Inside a 20 A fuse link, two thin wires must be joined to the flexible tail that pulls on them. The joint carries the current and the pull: 40 N all the time, about 63 N at worst.

Take the joint's own axis as datum. From above come the silver fuse element, 0.6 mm in diameter and on the axis, and a stainless strain wire, 0.8 mm in diameter and 1.5 mm off the axis. Each has 4 mm to spare for fixing. The tail, a bare tinned copper rope 2.6 mm in diameter, enters from below on the axis. A fibre sheath with a 6.1 mm bore surrounds everything, and the joint must slide out of it when the wires melt. Solder would alloy with the silver and change how it melts. We make 20,000 links a year with the cutouts.

With solder ruled out, the joint is crimped, and that calls for a soft metal that conducts well: copper. The blank is turned from rod and drilled from both ends.

Finished, it is 5.5 mm in diameter in its upper half and 5.3 mm in its lower half, which leaves at least 0.3 mm all round in the sheath. The wire holes are 4 mm deep, one on the axis and one 1.5 mm off it. That offset leaves about 0.8 mm of copper between the wires and 0.9 mm outside the strain wire.

The tail's hole is 10 mm deep, nearly four rope diameters, because a rope needs more length to grip than a single wire. In a total of 20 mm, 6 mm stays solid between the two ends, so neither crimp disturbs the other.

All holes are drilled oversize so that the wires enter freely, then closed to less than the wires' own size. For the wire holes, pressing to 5.5 mm is enough, but not for the tail's hole. The blank is 5.65 mm in diameter and this hole 2.9 mm; pressed to 5.5 mm, the copper keeps its volume and the hole shrinks only to √(5.5² − 5.65² + 2.9²) = 2.6 mm, the rope's own size, which gives no grip. So the die presses the lower 10 mm to 5.3 mm. That closes the hole to 2.3 mm, even if the copper grows 3% longer: √(5.3² − (5.65² − 2.9²) / 1.03) = 2.3 mm. The lower rim has a 0.3 mm chamfer. Tin plating protects the copper. The grip at 63 N has to be tested.

The model, in FreeCAD:

```python
"""Tail crimp."""

import FreeCAD as App
import Part
from FreeCAD import Vector

ELEMENT_D = 0.6
STRAIN_D = 0.8
STRAIN_X = 1.5
WIRE_DEPTH = 4
WIRE_GRIP = 0.05
WIRES = [(0, ELEMENT_D), (STRAIN_X, STRAIN_D)]
CRIMP_PLAY = 0.15
CRIMP_D, CRIMP_L, TAIL_D, TAIL_DEPTH = 5.5, 20, 2.6, 10
TAIL_END_D = 5.3  # pressed further round the tail, or its hole wouldn't close on the rope


def wire_holes(crimped):
    """Drilled clear of the wires, then crimped shut on them."""
    holes = []
    for x, d in WIRES:
        radius = (d - WIRE_GRIP if crimped else d + CRIMP_PLAY) / 2
        holes.append(Part.makeCylinder(radius, 2 * WIRE_DEPTH, Vector(x, 0, -WIRE_DEPTH)))
    return holes


crimped = True

crimp = Part.makeCylinder(
    (TAIL_END_D if crimped else CRIMP_D + CRIMP_PLAY) / 2, TAIL_DEPTH, Vector(0, 0, -CRIMP_L)
)
bottom_edges = [e for e in crimp.Edges if abs(e.CenterOfMass.z + CRIMP_L) < 1e-4]
crimp = crimp.makeChamfer(0.3, bottom_edges)
wire_end = Part.makeCylinder(
    (CRIMP_D if crimped else CRIMP_D + CRIMP_PLAY) / 2, CRIMP_L - TAIL_DEPTH, Vector(0, 0, TAIL_DEPTH - CRIMP_L)
)
crimp = crimp.fuse(wire_end).removeSplitter()
for hole in wire_holes(crimped):
    crimp = crimp.cut(hole)
tail_hole = Part.makeCylinder(
    TAIL_D / 2 + (-CRIMP_PLAY if crimped else CRIMP_PLAY), TAIL_DEPTH, Vector(0, 0, -CRIMP_L)
)
crimp = crimp.cut(tail_hole)

result = crimp
Part.show(result)
```
